The protective earths of a switchgear cabinet meet on one conductor, which has to carry an earth fault of 15 kA for 1 s. Taking the cabinet's centreline, the rear faces of two frame bosses and the bosses' height as datum, it joins the M8 bosses at ±140 mm; two rack uprights, whose inner faces stand at ±366 mm, each with two M8 threads 30 mm apart in height, 132 mm forward, and a front edge at 144 mm; the site's 240 mm² cable, whose M12 lug comes from below at 315 mm and is bolted from the front only, into a press nut with a 17 mm shank; and a bonding lead's M12 lug at 250 mm. Tray rails hang down to 27 mm above the datum, and 200 cabinets a year each take one.

Frame, rack and cable can share one piece of copper, which saves separate leads to the uprights. I bend it from 50 × 5 mm flat bar: 250 mm² matches the 240 mm² cable, and the 50 mm height stays 2 mm below the tray rails.

Two bends of 5 mm inside radius give a U, 732 mm over its legs, which lie flat on the uprights' inner faces. The legs end level with the uprights' front edges.

The weakest section is in a leg, where two 9 mm holes leave 32 × 5 = 160 mm². Even if one leg took the whole fault, that is 15,000/160 = 94 A/mm². In 1 s it warms the copper by (94×10⁶)² × 1.9×10⁻⁸ / 3.45×10⁶, about 49 K.

The site's lug gets a 17 mm hole for the press nut, so nobody has to hold a nut behind the bar. The bonding lead gets a plain 13.5 mm hole, and the bosses 9 mm holes.

The part in build123d (millimetres):

```python
"""Earth bar."""

from itertools import pairwise
from build123d import *

UP = (0, 0, 1)
BACK = (0, 1, 0)
RIGHT = (1, 0, 0)
CUT = Mode.SUBTRACT
SKIN = 1.5
FRAME = 2
BEND_RADII = {SKIN: 2}
CLEAR = {3: 3.4, 4: 4.5, 5: 5.5, 6: 6.6, 8: 9, 12: 13.5}
RACK_X = 366
UPRIGHT_YS = (60, 497)
UPRIGHT_LIP = -12
BAR_THICK = 10
BAR_FRONT = 95
BAR_HOLE = 13.5
NUT_SEAT = (17, 3.5)
BAR_BACK = BAR_FRONT + BAR_THICK
INSULATOR = (32, 36, 60)
INCOMER_Y = BAR_BACK + INSULATOR[2]
EARTH_BAR = (50, 5)
EARTH_X = 315
EARTH_BOND_X = 250
EARTH_BOLT_PITCH = 30
EARTH_BOSS = (25, 25)
EARTH_BOSS_XS = (-140, 140)
EARTH_FRONT = INCOMER_Y + FRAME + EARTH_BOSS[1]


def spread(count, pitch, middle=0):
    return [middle + pitch * (k - (count - 1) / 2) for k in range(count)]


def grid(us, vs):
    return [(u, v) for u in us for v in vs]


def along(axis, section, start, end, mode=Mode.ADD):
    """Extrudes a section drawn in (y, z), (x, z) or (x, y) along x, y or z."""
    plane, way = {"x": (Plane.YZ.offset(start), RIGHT), "y": (Plane.XZ.offset(-start), BACK), "z": (Plane.XY.offset(start), UP)}[axis]
    extrude(plane * section, amount=end - start, dir=way, mode=mode)


def circles(d, points=((0, 0),)):
    with BuildSketch() as sketch:
        with Locations(*points):
            Circle(d / 2)
    return sketch.sketch


def folded(t, *corners):
    """The section of sheet folded square at each corner; the metal lies to the left of the way."""
    face, radius = [Vector(*corner) for corner in corners], BEND_RADII.get(t, t)
    lefts = [Vector(UP).cross(b - a).normalized() * t for a, b in pairwise(face)]
    other = [face[0] + lefts[0], *[p + m + n for p, m, n in zip(face[1:], lefts, lefts[1:])], face[-1] + lefts[-1]]
    with BuildSketch() as sketch:
        Polygon(*face, *other[::-1], align=None)
        for p, q, m, n in zip(face[1:], other[1:], lefts, lefts[1:]):
            outer, inner = (p, q) if m.cross(n).Z > 0 else (q, p)
            fillet(sketch.vertices().sort_by_distance(outer)[0], radius + t)
            fillet(sketch.vertices().sort_by_distance(inner)[0], radius)
    return sketch.sketch


(wide, thick), toe = EARTH_BAR, UPRIGHT_YS[0] + UPRIGHT_LIP - EARTH_FRONT
x = RACK_X - thick
with BuildPart() as part:
    along("z", folded(thick, (-x, toe), (-x, 0), (x, 0), (x, toe)), -wide / 2, wide / 2)
    along("y", circles(BAR_HOLE, [(EARTH_BOND_X, 0)]), 0, thick, CUT)
    along("y", circles(NUT_SEAT[0], [(EARTH_X, 0)]), 0, thick, CUT)
    along("y", circles(CLEAR[8], grid(EARTH_BOSS_XS, [0])), 0, thick, CUT)
    along("x", circles(CLEAR[8], grid([UPRIGHT_YS[0] - EARTH_FRONT], spread(2, EARTH_BOLT_PITCH))), -RACK_X, RACK_X, CUT)

result = part.part
```
